- A folding ring that lifts a hot pot lid with a fingertip.
- Datum: the middle of the ring's hinge axis, which lies 2 mm above the lid.
- A clip holds the hinge side down. It is 21 mm wide along the axis, reaches 13 mm from it on both sides, with half-round ends of 10.5 mm radius, and has a saddle of 1.15 mm inside radius.
- A soft covering, 1.3 mm thick, goes over everything outside the clip.
- The ring must fold flat to either side, around the clip. Packed, handles pass 6.1 mm above the lid.
- Upright, it needs an opening at least 20 mm wide inside the covering.
- Load: the lid, under 1 N. Steam and washing-up.
- The shop doesn't weld.
- 50,000 a year.

With so little load, the clip and the finger set the sizes. The ring is 2 mm stainless 304 wire, which turns in the saddle with a little side play and doesn't rust in steam.

It measures 27 mm across on the wire's centre line, so 22.4 mm stay open inside the covering. The bow is 17 mm from the hinge axis. Folded, its covered inner edge lies 14.7 mm out and passes the clip's end by 1.7 mm.

The wire former makes four bends: two of 2.5 mm radius beside the clip and two of 9 mm at the bow. The wire's ends meet in the middle of the hinge side with a 1 mm gap. The clip covers that gap and holds both ends, so the ring needs no weld and shows no sharp end.

The model, in CadQuery:

```python
"""Pull ring."""

import cadquery as cq

RING_WIRE = 2
RING_W, RING_H, RING_R, RING_CORNER = 27, 17, 9, 2.5
RING_GAP = 1  # between the wire's ends, under the clip


def ring_line(gap):
    """The ring's centre line, open by gap in the middle of its axle."""
    x = RING_W / 2
    return (
        cq.Workplane("XY")
        .moveTo(gap / 2, 0)
        .lineTo(x - RING_CORNER, 0)
        .tangentArcPoint((x, RING_CORNER), relative=False)
        .lineTo(x, RING_H - RING_R)
        .tangentArcPoint((x - RING_R, RING_H), relative=False)
        .lineTo(-x + RING_R, RING_H)
        .tangentArcPoint((-x, RING_H - RING_R), relative=False)
        .lineTo(-x, RING_CORNER)
        .tangentArcPoint((-x + RING_CORNER, 0), relative=False)
        .lineTo(-gap / 2, 0)
        .wire()
    )


ring = (
    cq.Workplane("YZ")
    .workplane(offset=RING_GAP / 2)
    .circle(RING_WIRE / 2)
    .sweep(ring_line(RING_GAP))
)

result = ring
```
